Please cover a steering pinion from above and behind, to keep grit out of the teeth and fingers away. Two flat side plates, drawn separately, complete the box. Their outer faces are 71.9 mm either side of the pinion's axis, and above the large gear their front edges are 82 mm ahead of it.

Heights are from the underside of the shelf that carries the motor. The shelf is 24 mm thick and its rear edge is 82 mm behind the pinion's axis, with two M6 threads in that edge, 45 mm either side and 12 mm up. The pinion is 104 mm across its teeth; its bolt head ends 107 mm up. In front it meshes with a large gear, whose upper face is 90.4 mm up. Above that gear a steel block begins 110 mm ahead of the axis, from 96 mm up. Behind the shelf there are 60 mm free, and above it 200 mm, but for the steering angle sensor's cable: it is 6 mm thick, rises 18 mm behind the shelf and crosses over the pinion 155 mm up.

The guard carries no load. It must come off for greasing. 24 a year.

Front lip, lid and back are one strip with two bends. The side plates are welded under the lid and against lip and back, which makes a stiff box from thin sheet: 1.9 mm DC01, laser-cut, folded and powder-coated once the sides are on.

The lid's underside is 110.4 mm up, 3.6 mm over the bolt head. It reaches 82 mm ahead of the axis, so it covers the place where the teeth meet, and is folded down there to 93.4 mm up. This lip lies against the side plates' front edges and stops 26 mm short of the steel block. The strip is 143.8 mm wide, flush with the side plates' outer faces.

The back runs down to the shelf's underside and lies flat on its rear edge. Two 6.6 mm holes there match the M6 threads. With both screws behind, the guard comes off without touching the pinion or its motor. The angle sensor's cable must be taken off first, since it crosses 40 mm over the lid, in the guard's way up. It weighs about 0.6 kg before the sides are added.

The lip is there to keep fingers away. A flat lid, 94 mm ahead of the axis, would leave a 16 mm gap in front that lets a finger in, and the teeth would meet only 46 mm behind its edge, where ISO 13857 asks 120 mm. The lip leaves 3 mm over the gear. For a slot of up to 4 mm the standard asks 2 mm, and the teeth meet 34 mm behind the lip.

The side plates' upper front corners are square and would foul the lip's bend. Their designer is asked to round them by 2 mm, like the upper rear ones.

The part in FreeCAD (millimetres):

```python
"""Pinion guard. Back, lid and front lip of the box that stands round the pinion; it is screwed to the motor shelf's edge."""

import FreeCAD as App
import Part
from FreeCAD import Vector

T2 = 1.9
T25 = 25.4
CLEAR = {3: 3.4, 5: 5.5, 6: 6.6, 8: 9, 10: 11, 12: 13.5, 16: 17.5, 20: 22, 24: 26}
SIDES = (-1, 1)
SPIGOT_H = 4
FORK_LOW = 465
CROWN_T = T25 - SPIGOT_H
FORK_TOP = FORK_LOW + CROWN_T
GEAR_W = 40
MOTOR_SHELF_Z = 436
MOTOR_SHELF_HALF = 82
MOTOR_SHELF_T = 24
PINION_SEAT = FORK_TOP - MOTOR_SHELF_Z
GUARD_HALF = 70
GUARD_TOP = PINION_SEAT + GEAR_W + 20
GUARD_GAP = 3  # over the large gear; it keeps fingers out
GUARD_LOW_X = -82  # the side plates' front edges, which the lip lies against
GUARD_SCREWS = [(MOTOR_SHELF_HALF, s * 45, MOTOR_SHELF_T / 2) for s in SIDES]
CAB_R = 2


def bend_edges(shape, z):
    """The edges along y at height z."""
    return [
        e for e in shape.Edges
        if abs(e.CenterOfMass.z - z) < 0.01 and e.BoundBox.XLength < 0.01 and e.BoundBox.ZLength < 0.01
    ]


lip_z = PINION_SEAT + GEAR_W + GUARD_GAP
half_width = GUARD_HALF + T2

# section of the bent sheet: down the outside, then back along the inside
section = [
    (GUARD_LOW_X - T2, lip_z),
    (GUARD_LOW_X - T2, GUARD_TOP + T2),
    (MOTOR_SHELF_HALF + T2, GUARD_TOP + T2),
    (MOTOR_SHELF_HALF + T2, 0),
    (MOTOR_SHELF_HALF, 0),
    (MOTOR_SHELF_HALF, GUARD_TOP),
    (GUARD_LOW_X, GUARD_TOP),
    (GUARD_LOW_X, lip_z),
]
points = [Vector(x, -half_width, z) for x, z in section]
piece = Part.Face(Part.makePolygon(points + points[:1])).extrude(Vector(0, 2 * half_width, 0))

# bends, inside and outside
piece = piece.makeFillet(CAB_R, bend_edges(piece, GUARD_TOP))
piece = piece.makeFillet(CAB_R + T2, bend_edges(piece, GUARD_TOP + T2))

# screw holes in the back
for x, y, z in GUARD_SCREWS:
    piece = piece.cut(Part.makeCylinder(CLEAR[6] / 2, 4 * T2, Vector(x - 2 * T2, y, z), Vector(1, 0, 0)))

result = piece
Part.show(result)
```
